The two side plates of a bucket conveyor must stay parallel and at a fixed distance. These cross-pieces do that, and are screwed up from outside.

- Inner faces of the plates: 315.9 mm apart
- Plates: 3 mm sheet with a 6.6 mm hole at each place
- A folded sheet edge passes 10.2 mm above the holes' axis
- Load: an air cylinder bracketed to a plate pushes with 126 N, 56 mm above the axis, and tries to tip the plate
- Wet; water and leaves fall past
- Quantity: 80 a year

What keeps a plate upright is the rod's end face, with the screw pulling the plate against it. The cylinder tips the plate with 126 N x 56 mm = 7.1 N m. On a 20 mm rod the lever from screw to rim is 10 mm, so the lower rim presses on the plate with 710 N. The screw has to hold that and the 126 N push itself, together about 830 N, which is little for an M6. A 12 mm rod would need about 1,300 N. More than 20 mm does not fit, since the sheet edge passes 10.2 mm above the axis.

The rod is bright stainless bar, sawn to 315.9 mm. Both ends are tapped M6, 12 mm deep. Solid bar takes the thread directly, where a tube would need a plug welded in at each end.

CAD program (OpenSCAD, mm):

```openscad
// Tie rod.

$fn = 96;

PLATE_T = 3.04;
TIE_D = 20;

width = 322;
inside = width - 2 * PLATE_T;

M = 6;
PITCH = 1;
eps = 0.01;

// Places on the two ends of a bar that lies along z about the origin.
module both_ends(length) {
    for (flip = [0, 180])
        rotate([flip, 0, 0])
            translate([0, 0, length / 2])
                children();
}

// Plain hole, down z.
module hole(d, depth) {
    translate([0, 0, -depth])
        cylinder(d = d, h = depth + eps);
}

// Tapped hole whose core drill goes three pitches deeper.
module blind_thread(m, pitch, depth) {
    hole(m, depth);
    hole(m - pitch, depth + 3 * pitch);
}

difference() {
    cylinder(d = TIE_D, h = inside, center = true);
    both_ends(inside)
        blind_thread(M, PITCH, 12);
}
```
